Inside the chassis of a pipe crawler, one piece must hold both drive gearmotors side by side; we need 60 a year. Measured from the motors' faces and shaft height, the 8 mm shafts stand 33 mm apart, each gearhead has a 21 mm pilot 1.5 mm high and four M3 holes on a 26 mm circle at 45°, the floor lies 26 mm below between walls 68 mm apart, M4 threads sit 13 mm behind the faces at the middle and 29.5 mm to each side, and 6 mm dowels sit 21 mm behind, 20 mm to each side. Each shaft carries a bevel pinion (7.5 N m peak at 9.5 mm mean radius) whose back, on a 1 mm shim, stands 33 mm before an axle 42 mm behind the faces; the axle's gear is 46.3 mm across, and the unit is lowered in and slid back 14 mm into mesh.

The pinion's place fixes the wall: 42 − 33 − 1 leaves 8 mm. At peak each pinion's teeth take 7.5 / 0.0095 = 790 N along their path and, from the 20° flanks of this 2:1 pair, 260 N toward the shaft. Together that pushes the pinion sideways with 830 N, too much to leave to a gearhead alone. So behind each 2 mm pilot recess the wall has a 12 mm seat for a sintered bush, 6 mm long, close to the pinion.

I mill an L from aluminium, 67.4 mm wide. Pilots and bush seats are bored from the same side, so they line up. The motor screws are countersunk from the rear, out of the pinions' way.

The foot is 8 mm thick and ends 24 mm behind the faces. Its top corner is then 25.5 mm from the axle, 2.3 mm clear of the gear. Because the unit slides back into mesh, the dowels enter open notches. Both notch floors stop it lengthwise. One notch is 6.03 mm wide and also locates it sideways; the other is 6.5 mm and doesn't fight it.

CAD program (build123d, mm):

```python
"""Motor bracket."""

import math
from functools import cache
from build123d import *

CLEARANCE = {1.6: 1.8, 2: 2.4, 2.5: 2.9, 3: 3.4, 4: 4.5, 5: 5.5, 6: 6.6, 8: 9}  # ISO 273 medium
SINK = 2.24  # ISO 10642 head, in thread diameters
LEDGE_DOWEL_FREE = 6.03
WHEELBASE = 365
ROOM_X = 34
LEDGE = -26
BUSH_D = 12
MOTOR_X, MOTOR_Y, BRACKET_T, BRACKET_FOOT, BRACKET_TOP = 16.5, WHEELBASE - 42, 8, 16, 18
BRACKET_SCREWS = [(x, MOTOR_Y + BRACKET_T + 5) for x in (-29.5, 0, 29.5)]
NOTCH_FLOOR, BRACKET_NOTCHES = BRACKET_T + 10, (LEDGE_DOWEL_FREE, 6.5)  # both dowels stop the bracket lengthwise, the first also sideways
BRACKET_DOWELS = [(x, MOTOR_Y + NOTCH_FLOOR + 3) for x in (20, -20)]
MOTOR_PCD, MOTOR_PILOT = 26, 21  # face of a 32 mm planetary gearhead
TOP = (Align.CENTER, Align.CENTER, Align.MAX)


def polar(r, angle):
    return (r * math.cos(math.radians(angle)), r * math.sin(math.radians(angle)))


def ring_of(pcd, angles):
    return [polar(pcd / 2, angle) for angle in angles]


def facing(axis, at):
    """The plane at that coordinate whose normal is "+x", "-x", "+y", "-y", "+z" or "-z", with its x along y (on x) or along x."""
    normal = Vector(*(float(axis[0] + "1") * (axis[1] == name) for name in "xyz"))
    return Plane(origin=[at * (axis[1] == name) for name in "xyz"], x_dir=(0, 1, 0) if axis[1] == "x" else (1, 0, 0), z_dir=normal)


def on(axis, at, points):
    """Places on a face with that normal; points are the two other coordinates, in the order x, y, z."""
    plane, k = facing(axis, at), "xyz".index(axis[1])
    return [Plane(origin=(*p[:k], at, *p[k:]), x_dir=plane.x_dir, z_dir=plane.z_dir).location for p in points]


def outline(points, plane=Plane.XY):
    """A polygon; a third number at a corner is its radius, or, if negative, its chamfer."""
    with BuildSketch(plane) as sketch:
        Polygon(*[p[:2] for p in points], align=None)
        for x, y, size in (p for p in points if len(p) > 2):
            corner = sketch.vertices().sort_by_distance((x, y, 0))[0]
            fillet(corner, size) if size > 0 else chamfer(corner, -size)
    return sketch.sketch


def drilled(d, depth):
    Cylinder(d / 2, depth, align=TOP, mode=Mode.SUBTRACT)


def countersunk(size, depth, deeper=0):
    drilled(CLEARANCE[size], depth)
    Cone(size / 2, SINK * size / 2 + deeper, (SINK - 1) * size / 2 + deeper, align=TOP, mode=Mode.SUBTRACT)


def both_sides(points):
    return [(s * x, y) for x, y in points for s in (1, -1)]


def shifted(points, x=0, y=0):
    return [(a + x, b + y) for a, b in points]


MOTOR_AXES = both_sides([(MOTOR_X, 0)])
MOTOR_SCREWS = both_sides(shifted(ring_of(MOTOR_PCD, (45, 135, 225, 315)), x=MOTOR_X))


@cache
def make_motor_bracket():
    """Carries both drive motors, and a bush that takes each bevel pinion's side load off its gearhead; its origin is on their faces, midway between their axes."""
    with BuildPart() as bracket:
        section = [(0, LEDGE), (BRACKET_T + BRACKET_FOOT, LEDGE), (BRACKET_T + BRACKET_FOOT, LEDGE + BRACKET_T), (BRACKET_T, LEDGE + BRACKET_T), (BRACKET_T, BRACKET_TOP), (0, BRACKET_TOP)]
        extrude(outline(section, Plane.YZ), ROOM_X - 0.3, both=True)
        with Locations(on("-y", 0, MOTOR_AXES)):
            drilled(MOTOR_PILOT, 2)
            drilled(BUSH_D, BRACKET_T)
        with Locations(on("+y", BRACKET_T, MOTOR_SCREWS)):
            countersunk(3, BRACKET_T)
        with Locations(on("+z", LEDGE + BRACKET_T, shifted(BRACKET_SCREWS, y=-MOTOR_Y))):
            drilled(CLEARANCE[4], BRACKET_T)
        for (x, y), width in zip(BRACKET_DOWELS, BRACKET_NOTCHES):
            with Locations((x, NOTCH_FLOOR, LEDGE)):
                Box(width, BRACKET_FOOT, BRACKET_T, align=(Align.CENTER, Align.MIN, Align.MIN), mode=Mode.SUBTRACT)
    return bracket.part


result = make_motor_bracket()
```
